This is the vessel of a flat laboratory carboy for at least 7.5 litres of water or dilute reagent at 4 to 70 °C; 20,000 are needed a year. Measured from the shelf's top under the middle of the vessel's front (x right, y back, z up), a filler neck of 54 mm bore goes on top at x -132, y 174, and its 71 mm cap stands 21.4 mm above the vessel when loosened. An outlet fitting of 21 mm bore, with a foot 27 mm across and a flange 41 mm across, goes on an upright face at x 23, y 25, z 6, and must drain the floor; its port's sill is at z 1.2. The tap and the front 56 mm of the vessel hang beyond the shelf, which is 420 mm wide and 300 mm deep. Two full vessels, 175 N together, may stand on this one, and one hand, 85 mm across, carries it full.

A large closed shape at this volume calls for blow moulding, and HDPE suits both the process and the liquids. The halves part at a seam 53 mm up, so that every pocket opens upward or downward. The wall is 2.2 mm.

The outlet's foot reaches down to z -7.5, so the front of the floor drops into a sump at z -13. The sill then lies 1 mm below the inside floor. A niche gives the fitting its flat face.

The shoulders are 100 mm high and carry the next vessel. The front deck is only 83 mm high, which leaves that vessel's sump 4 mm clear. A bay 24 mm high underneath takes the loosened cap below.

For the hand there is a slot of 94 x 26 mm through the floor of a well, with a 14 mm undercut for the fingertips. The well's floor slopes 3° to drain into it.

CAD program (build123d, mm):

```python
"""Tank."""

from functools import cache
from math import radians, tan
from build123d import *
from build123d.topology import topo_explore_connected_faces

WIDTH, DEPTH, CORNER, EDGE = 368, 305, 15, 7.5
WALL = 2.2
CHIN, SEAM, DECK, TOP = 13, 53, 83, 100
FLOOR_Y, BILGE, BILGE_SLOPE = 52, 16, 35  # where the flat floor begins; the bevel along its right edge
SIDES = [(-17, 3, 9, 2, CORNER), (SEAM - 0.7, 0.4, 0.4, 0.1, CORNER), (SEAM, 0, 0, 0, CORNER), (103, 4, 7, 12, 46)]  # z; insets at the sides, front, rear; rear corners
RAMP_Y, RAMP_RUN = 84, 13
CHANNEL_X = -9
FRONT_CHANNEL = [(-20, 77.5, 112), (90, 79, 146)]  # y, z and width of the floor
REAR_CHANNEL = [(135, 96.5, 146), (325, 86.5, 98)]
WELL_W, WELL_Y, WELL_DRAFT = (211, 187), (81, 147), 3
WELL_Z, WELL_SLOPE = 66, 3  # its floor drains into the slot
SLOT_W, SLOT_Y, SLOT_R, SLOT_DRAFT = 94, (91, 117), 7, 2  # hand slot
PINCH, HOOK = 46, 14  # its waist, level with the centre of mass; the undercut for the fingertips
STEP_X, STEP_Z = -144, 42
STEP_TILT, STEP_Y = 10, (15, 125)  # it runs out into the side between these
BAY_W, BAY_Z, BAY_GAP = (108, 86), 24, 4  # room for the loosened cap of the tank below in a stack, and for a finger each side of it
SUMP_W, SUMP_Z = (192, 100), -13
NICHE_W, NICHE_Z = (62, 46), 35
DIMPLE, DIMPLES = 1.2, [(-162, 58, DECK, 42), (95, 276, TOP, 14), (-94, 259, TOP, 4)]  # depth; x, y, z and ball radius
SCAR_X, SCAR_H, LINE_Y, LINE_Z = (-28, 64), 0.4, 94, 19  # ridges: the pinch-off on the front seam, a tool line on the right side
NECK_X, NECK_Y = -132, 174
OUTLET_D = 21
FOOT_H = 1.5
NECK_BORE = 54
CAP_D = 71
TAP_X, TAP_Y, TAP_Z = 23, -31, 6
INLET_END = 43
BOSS_L = 9
FLANGE_H = 2.5
NICHE_Y = TAP_Y + INLET_END + BOSS_L + FLANGE_H + FOOT_H


def creases(part, x=(-999, 999), y=(-999, 999), z=(-999, 999)):
    """The sharp edges whose middles lie within these limits."""

    def sharp(edge):
        spot = edge @ 0.5
        if not all(lo < v < hi for v, (lo, hi) in zip(spot, (x, y, z))):
            return False
        normals = [Face(f).normal_at(spot) for f in topo_explore_connected_faces(edge, part)]
        return len(normals) == 2 and normals[0].dot(normals[1]) < 0.995

    return part.edges().filter_by(sharp)


def rounded(corners, radii):
    with BuildSketch(mode=Mode.PRIVATE) as outline:
        Polygon(*corners, align=None)
        for corner, radius in zip(corners, radii):
            if radius:
                fillet(outline.vertices().sort_by_distance((*corner, 0))[0], radius)
    return outline.sketch


def trapezium(widths, ys):
    return [(-widths[0] / 2, ys[0]), (widths[0] / 2, ys[0]), (widths[1] / 2, ys[1]), (-widths[1] / 2, ys[1])]


def punch(plane, corners, radii, height, draft, grow):
    """A solid that widens by its draft from an outline with round corners, grown all over by grow."""
    with BuildPart() as solid:
        with BuildSketch(plane.offset(-grow)):
            add(rounded(corners, radii))
            if grow:
                offset(amount=grow * tan(radians(45 - draft / 2)))
        extrude(amount=height, taper=-draft)
    return solid.part


def channel(ends, height, grow):
    """A flared cutter whose flanks rise 1 in 2."""
    with BuildPart() as solid:
        for y, z, width in ends:
            with BuildSketch(Plane.XZ.offset(-y)), Locations((CHANNEL_X, z - grow)):
                Polygon(*trapezium((width + grow / 2, width + grow / 2 + 4 * height), (0, height)), align=None)
        loft(ruled=True)
    return solid.part


def hand_slot(grow):
    """A cutter that widens both ways from its waist. Under the waist it runs forward and leaves a lip to hook the fingers round."""
    (front, rear), lean, side = SLOT_Y, tan(radians(SLOT_DRAFT)), SLOT_W / 2
    up, down = DECK - PINCH, PINCH + 5
    with BuildPart() as slot:
        with BuildSketch(Plane.YZ), Locations((0, PINCH)):
            add(rounded([(front - up * lean, up), (front, -4), (front - HOOK, -8), (front - HOOK - down * lean, -down),
                         (rear + down * lean, -down), (rear, 0), (rear + up * lean, up)], [0, 5.5, SLOT_R + 2, 0, 0, 30, 0]))
            offset(amount=grow, kind=Kind.INTERSECTION)
        extrude(amount=SLOT_W, both=True)
        with BuildSketch(Plane.XZ), Locations((0, PINCH)):
            flank = [(side + grow + abs(z) * lean, z) for z in (-down, 0, up)]
            add(rounded(flank + [(-x, z) for x, z in flank[::-1]], [0, 30 - grow, 0] * 2))
        extrude(amount=-DEPTH, mode=Mode.INTERSECT)
        fillet(creases(slot.part, z=(PINCH - down + 1, DECK - 1)), SLOT_R + grow)
    return slot.part


@cache
def tank_form(t):
    """The tank as a solid, t under its skin."""
    out, fore, rear, foot = WIDTH / 2 + 20, FRONT_CHANNEL[0][0], REAR_CHANNEL[1][0], RAMP_Y + t / 2
    with BuildPart() as form:
        # Floor and front deck, with its channel
        with BuildSketch(Plane.YZ) as side:
            Polygon((fore, CHIN * (1 - fore / FLOOR_Y) + t), (FLOOR_Y, t), (rear, t), (rear, DECK - t), (fore, DECK - t), align=None)
            fillet(side.vertices().filter_by_position(Axis.X, 0, DEPTH), 30)
        extrude(amount=out, both=True)
        split(bisect_by=Plane((WIDTH / 2 - BILGE, 0, 0)).rotated((0, -BILGE_SLOPE, 0)).offset(t))
        fillet(creases(form.part, (0, out - 1), (fore + 1, rear - 1), (-1, CHIN + 8)), 16 - t)
        add(channel(FRONT_CHANNEL, 7, t), mode=Mode.SUBTRACT)
        fillet(creases(form.part, (-100, 100), (0, 50), (SEAM, TOP)), 14)
        # Shoulders, and the bar that lies lower between them
        with BuildSketch(Plane.YZ) as side:
            Polygon((foot, SEAM), (rear, SEAM), (rear, TOP - t), (foot + RAMP_RUN, TOP - t), (foot, DECK - t), align=None)
            fillet(side.vertices().group_by(Axis.Y)[-1].sort_by(Axis.X)[0], 13 - t)
        extrude(amount=out, both=True)
        add(channel(REAR_CHANNEL, 14, t), mode=Mode.SUBTRACT)
        fillet(creases(form.part, (-100, 100), (WELL_Y[1], DEPTH), (SEAM, TOP + 1)), 14)
        # Well
        well = punch(Plane.XY.offset(WELL_Z - 5), trapezium(WELL_W, WELL_Y), [12, 12, 16, 16], 50, WELL_DRAFT, t)
        add(well.split(Plane((0, WELL_Y[0], WELL_Z)).rotated((WELL_SLOPE, 0, 0)).offset(-t)), mode=Mode.SUBTRACT)
        fillet(creases(form.part, y=(foot - 0.1, foot + 0.1), z=(DECK - t - 0.1, DECK - t + 0.1)).filter_by(Axis.X), 4 + t)
        fillet(creases(form.part, (-120, 120), (0, DEPTH), (WELL_Z - 8, DECK - 10)), 4 + t)
        fillet(creases(form.part, (-120, 120), (0, DEPTH), (WELL_Z, TOP + 1)), 6 - t)
        # Hand slot through the well's floor; the full tank hangs, tap up, from its lip
        add(hand_slot(t), mode=Mode.SUBTRACT)
        fillet(creases(form.part, (-SLOT_W, SLOT_W), (FLOOR_Y, WELL_Y[1])), 4.5 - t)
        # Stepped-in front left corner
        step = [(-WIDTH, -DEPTH), (STEP_X, -DEPTH), (STEP_X, STEP_Y[0]), (10 - out, STEP_Y[1]), (-WIDTH, STEP_Y[1])]
        ceiling = Plane((0, 0, STEP_Z)).rotated((180 - STEP_TILT, 0, 0))
        add(punch(ceiling, [(x, -y) for x, y in step], [5, 5, 40, 5, 5], 48, 14, t), mode=Mode.SUBTRACT)
        fillet(creases(form.part, (1 - out, 0), (fore + 1, DEPTH), (CHIN + 6, SEAM)), 3 + t)
        fillet(creases(form.part, (1 - out, 0), (fore + 1, DEPTH), (-1, CHIN + 6)), 12 - t)
        # Sump
        add(punch(Plane((TAP_X, 0, SUMP_Z)), trapezium(SUMP_W, (fore, FLOOR_Y - 8)), [14] * 4, 38, 30, -t))
        fillet(creases(form.part, (-100, 130), (fore + 1, 100), (SUMP_Z - 1, SUMP_Z + 5)), 12 - t)
        fillet(creases(form.part, (-100, 130), (fore + 1, 100), (-1, CHIN + 10)), 5 + t)
        # Side walls, drafted both ways from the seam
        for z, inset, front, back, radius in SIDES:
            with BuildSketch(Plane.XY.offset(z)):
                add(rounded(trapezium([WIDTH - 2 * (inset + t)] * 2, (front + t, DEPTH - back - t)), [CORNER - t] * 2 + [radius - t] * 2))
        loft(ruled=True, mode=Mode.INTERSECT)
        fillet(creases(form.part, z=(SEAM + 1, TOP + 1)), EDGE - t)
        fillet(creases(form.part, z=(SUMP_Z - 1, SEAM - 1)), EDGE - t)
        # Cap bay, open to the left
        ceiling = Plane((NECK_X, NECK_Y, BAY_Z), (0, 1, 0), (0, 0, -1))
        add(punch(ceiling, trapezium(BAY_W, (-out - NECK_X, CAP_D / 2 + BAY_GAP)), [5, 5, 38, 38], BAY_Z + 5, 6, t), mode=Mode.SUBTRACT)
        fillet(creases(form.part, (5 - WIDTH / 2, 0), z=(BAY_Z - 1, BAY_Z + 5)), 3 + t)
        fillet(creases(form.part, (-out, 0), (WELL_Y[0], DEPTH - 30), (-1, BAY_Z + 5)), 5 - t)
        # Niche for the spigot
        back_wall, around = Plane((TAP_X, NICHE_Y, 0), (1, 0, 0), (0, -1, 0)), (TAP_X - 50, TAP_X + 50)
        add(punch(back_wall, trapezium(NICHE_W, (2 * SUMP_Z, NICHE_Z)), [8] * 4, 30, 25, t), mode=Mode.SUBTRACT)
        fillet(creases(form.part, around, (NICHE_Y - 1, NICHE_Y + 5), (SUMP_Z + 5, SEAM - 1)), 3 + t)
        fillet(creases(form.part, around, (-1, NICHE_Y + 5), (SUMP_Z - 1, SEAM - 1)), 5 - t)
        # Dimples
        for x, y, z, ball in DIMPLES:
            with Locations(Location((x, y, z + ball - DIMPLE), (90, 0, 0))):
                Sphere(ball + t, mode=Mode.SUBTRACT)
        # Ridges, on the skin only
        if not t:
            with BuildSketch(Plane.YZ.offset(SCAR_X[0])):
                Polygon((-SCAR_H, SEAM), (1, SEAM - 2), (1, SEAM + 2), align=None)
            extrude(amount=SCAR_X[1] - SCAR_X[0])
            with BuildSketch(Plane.XZ.offset(-LINE_Y)), Locations((WIDTH / 2, 0)):
                Polygon((-2, SEAM - 1), (-3, LINE_Z - 2), (-1.2, LINE_Z), (-0.05, SEAM - 1), align=None)
            extrude(amount=1.2)
    return form.part


with BuildPart() as tank:
    add(tank_form(0))
    add(tank_form(WALL), mode=Mode.SUBTRACT)
    with Locations((NECK_X, NECK_Y, TOP)):
        Hole(NECK_BORE / 2, 2 * WALL)
    with Locations(Plane((TAP_X, NICHE_Y, TAP_Z), z_dir=(0, -1, 0))):
        Hole(OUTLET_D / 2, 2 * WALL)

result = tank.part
```
